- Outer arm of a robot, 200 a year. Datum: elbow axis, underside z 0, tool toward −x.
- Elbow drive: 107 mm flange seated at z 11, 86 mm pilot below, ten M5 on 96 mm; its 60 mm motor stands up through the top.
- Tool-shaft housing, from below at x −400: 69 mm spigot, 19.5 high, six M4 on 78 mm; it must shift 0.5 mm any way.
- Lift module on top at z 70: M5 at x −366, −272, −218, y ±41.5; 5 mm pins at x −354, −260, y 41.5. Its 71 mm wide tray hangs inside to z 39, and a 40 mm motor at x −302 passes out below, plugs toward +y.
- A belt runs inside from x −400 to −240, with cables beside it.
- Hose pipe, M36 x 1.5, on top at x −94; stop post, 22 mm, M8, below at x −78.
- Covers, an outlet block, the belt's guard and an earth lead take M4 screws; a flat cap on each end takes four M3.
- Loads at the elbow: 196 N m tilt, 127 N m turning.

Everything sits on or in one long box, so the beam is a 6063-T6 extrusion, 519 mm long, machined from above, from below and at both ends. It is 70 mm high and 120 wide, with flanks that bulge to 128. The room inside, 106 x 48 mm, leaves space for cables beside the belt. The floor is 12 mm and the roof 10, enough for the M4 and M5 threads.

The elbow's weakest section is at the 108 mm well for flange and motor, where the side walls thin to 6 mm. Even these two alone have 2 · 6 · 70² / 6 = 9,800 mm³, so 196 N m gives 20 MPa.

A 72 mm wide window in the roof admits the tray. The motor's window below is off centre, to pass the plugs. The housing's bore is 70 mm, which gives its spigot the 0.5 mm of shift. An 84 mm capped hatch in the underside reaches the connections near the hose pipe.

The model, in CadQuery:

```python
"""Forearm beam."""

from math import cos, radians, sin
import cadquery as cq


def polar(radius, angle, centre=(0, 0)):
    return (centre[0] + radius * cos(radians(angle)), centre[1] + radius * sin(radians(angle)))


def circle_of(count, d, start=0, centre=(0, 0)):
    """Points of a bolt circle."""
    return [polar(d / 2, start + k * 360 / count, centre) for k in range(count)]


def mirrored(*points):
    """Each point and its twin across the middle plane."""
    return [(x, side * y) for x, y in points for side in (-1, 1)]


def grid(dx, dy, centre=(0, 0)):
    """The four corners of a hole pattern."""
    return [(centre[0] + i * dx / 2, centre[1] + j * dy / 2) for i, j in ((-1, -1), (1, -1), (1, 1), (-1, 1))]


PITCH = {3: 0.5, 4: 0.7, 5: 0.8, 6: 1, 8: 1.25, 10: 1.5}  # ISO 261 coarse
CLEAR = {3: 3.4, 4: 4.5, 5: 5.5, 6: 6.6, 8: 9, 10: 11}  # ISO 273 medium
PRESS = 0.02
LEAD_IN = 0.5
O = [(0, 0)]
OUTER_REACH = 400
ELBOW = dict(length=34, adapter_t=16, flange_t=11, body=86, circle=96, count=10, flange_screw=5)
POST_SEAT = 22.1
ELBOW_STOP = dict(post_r=78, post_sink=2, post_screw=8)
ARM_Z = 253
ARM = dict(height=82)
BULGE, BEAM_CORNER = 4, 2.5
CAP_T = 3.04
CAP_THREAD = 9
ACCESS = dict(hole=84, cap=104, circle=94, sink=CAP_T)
ACCESS_PLAY, ACCESS_THREAD, PRY_D, PRY_DEPTH, PRY_ANGLE = 0.8, 9, 10, 1.5, 60  # a notch lets a blade under each cap
FORE_Z = 363
FORE = dict(front=-457, rear=62, width=120, height=70, room_w=106, floor=12, roof=60, room_r=8, screws=grid(110, 60, (0, 35)))
QUILL_AT, FORE_PIPE = (-OUTER_REACH, 0), (-94, 0)
ELBOW_WELL = 108
ELBOW_SEAT = ARM_Z + ARM["height"] + ELBOW["length"] + ELBOW["adapter_t"] - ELBOW["flange_t"] - FORE_Z
WINDOW_W, WINDOW_REAR, POCKET_R = 72, -198, 10
LIFT_WINDOW = (-326, -278, -24, 43)
OUTLET_WINDOW = (-149, -126, -20, 20)
HATCH_AT, FORE_EARTH = (-150, 0), (-134, 25)  # a capped hatch in the underside reaches all that the harness ends on under the roof
GUARD = dict(screws=[(-268, 0), (-218, 0)])
PIPE_THREAD = 36
OUTLET_SCREWS = mirrored((-144, 25))
TOWER_FRONT_SCREWS, TOWER_REAR_SCREWS, TOWER_THREAD = mirrored((-445, 49)), mirrored((-200, 52)), 8.5
HOOD_PLINTH = dict(screws=mirrored((-54, 49), (49, 49)))
SUMP_PLINTH = dict(screws=mirrored((-340, 42), (-262, 42)))
HOUSING_SPIGOT = 70
HOUSING_CIRCLE = 78
TURN_MOTOR_AT = (-240, 0)
FRAME_SCREWS, FRAME_DOWELS = mirrored((-366, 41.5), (-272, 41.5), (-218, 41.5)), [(-354, 41.5), (-260, 41.5)]
CABLE_WAYS, CABLE_WAY_D = mirrored((TURN_MOTOR_AT[0], 39)), 22
DOWEL = 5


def oblong(x0, x1, y0, y1, radius, z0, z1):
    return (
        cq.Workplane("XY", origin=((x0 + x1) / 2, (y0 + y1) / 2, z0))
        .rect(x1 - x0, y1 - y0)
        .extrude(z1 - z0)
        .edges("|Z")
        .fillet(radius)
    )


def holes(points, d, z0, z1, plane="XY"):
    return cq.Workplane(plane).workplane(offset=z0).pushPoints(points).circle(d / 2).extrude(z1 - z0)


def seats(points, d, face, bottom):
    """Fitted bores with a lead-in at the face."""
    way = 1 if bottom > face else -1
    mouth = cq.Solid.makeCone(d / 2 + LEAD_IN, d / 2, LEAD_IN, cq.Vector(0, 0, face), cq.Vector(0, 0, way))
    mouths = cq.Workplane("XY").pushPoints(points).eachpoint(lambda loc: mouth.moved(loc), True)
    return holes(points, d, face, bottom).add(mouths)


def tapped(points, m, face, bottom, plane="XY"):
    """Blind threads, drilled two pitches deeper."""
    way = 1 if bottom > face else -1
    return holes(points, m, face, bottom, plane).add(
        holes(points, core(m), bottom, bottom + 2 * PITCH[m] * way, plane)
    )


def core(m):
    return round(m - PITCH[m] + 0.01, 1)


def flange_screws(j):
    return circle_of(j["count"], j["circle"], 180 / j["count"])


def access_screws(a, centre=(0, 0)):
    return circle_of(3, a["circle"], 0, centre)


def pry_notch(a, centre=(0, 0)):
    return [polar(a["cap"] / 2, PRY_ANGLE, centre)]


def access_opening(body, a, centre, face, way, wall):
    """A hole through a wall, with the seat for its cap."""
    seat = face + way * a["sink"]
    return (
        body.cut(holes([centre], a["hole"], face, face + way * wall))
        .cut(holes([centre], a["cap"] + ACCESS_PLAY, face, seat))
        .cut(holes(pry_notch(a, centre), PRY_D, face, seat + way * PRY_DEPTH))
        .cut(tapped(access_screws(a, centre), 3, seat, seat + way * ACCESS_THREAD))
    )


def post_seat(body, stop, floor):
    """In a beam's underside."""
    at = [(-stop["post_r"], 0)]
    return body.cut(seats(at, POST_SEAT, 0, stop["post_sink"])).cut(holes(at, stop["post_screw"], 0, floor))


def beam(b):
    """Flat top and bottom, bulging flanks."""
    front, rear, height = b["front"], b["rear"], b["height"]
    half, length = b["width"] / 2, rear - front
    room = (
        cq.Workplane("YZ", origin=(front, 0, (b["floor"] + b["roof"]) / 2))
        .rect(b["room_w"], b["roof"] - b["floor"])
        .extrude(length)
        .edges("|X")
        .fillet(b["room_r"])
    )
    return (
        cq.Workplane("YZ", origin=(front, 0, 0))
        .moveTo(-half, 0)
        .lineTo(half, 0)
        .threePointArc((half + BULGE, height / 2), (half, height))
        .lineTo(-half, height)
        .threePointArc((-half - BULGE, height / 2), (-half, 0))
        .close()
        .extrude(length)
        .edges("|X")
        .fillet(BEAM_CORNER)
        .cut(room)
        .cut(tapped(b["screws"], 3, front, front + CAP_THREAD, "YZ"))
        .cut(tapped(b["screws"], 3, rear, rear - CAP_THREAD, "YZ"))
    )


def drive_window(z0, z1):
    half = WINDOW_W / 2
    x = QUILL_AT[0]
    return (
        cq.Workplane("XY", origin=(0, 0, z0))
        .moveTo(x, -half)
        .lineTo(WINDOW_REAR, -half)
        .lineTo(WINDOW_REAR, half)
        .lineTo(x, half)
        .threePointArc((x - half, 0), (x, -half))
        .close()
        .extrude(z1 - z0)
        .edges("|Z and >X")
        .fillet(POCKET_R)
    )


HOUSING_SCREWS = circle_of(6, HOUSING_CIRCLE, 30, QUILL_AT)

top, inside = FORE["height"], FORE["height"] / 2
part = (
    beam(FORE)
    .cut(holes(O, ELBOW_WELL, ELBOW_SEAT, top))
    .cut(seats(O, ELBOW["body"], ELBOW_SEAT, 0))
    .cut(holes(flange_screws(ELBOW), ELBOW["flange_screw"], 0, ELBOW_SEAT))
    .cut(drive_window(inside, top))
    .cut(holes(CABLE_WAYS, CABLE_WAY_D, inside, top))
    .cut(oblong(*OUTLET_WINDOW, 5, inside, top))
    .cut(holes([FORE_PIPE], PIPE_THREAD, inside, top))
    .cut(holes(FRAME_SCREWS, 5, inside, top))
    .cut(seats(FRAME_DOWELS, DOWEL - PRESS, top, inside))
    .cut(holes(HOOD_PLINTH["screws"] + TOWER_FRONT_SCREWS + [FORE_EARTH], 4, inside, top))
    .cut(holes(OUTLET_SCREWS, CLEAR[4], inside, top))
    .cut(tapped(TOWER_REAR_SCREWS, 4, top, top - TOWER_THREAD))
    .cut(seats([QUILL_AT], HOUSING_SPIGOT, 0, inside))
    .cut(oblong(*LIFT_WINDOW, POCKET_R, 0, inside))
    .cut(holes(HOUSING_SCREWS + SUMP_PLINTH["screws"] + GUARD["screws"], 4, 0, inside))
)
part = access_opening(part, ACCESS, HATCH_AT, 0, 1, FORE["floor"])
part = post_seat(part, ELBOW_STOP, inside)

result = part
```
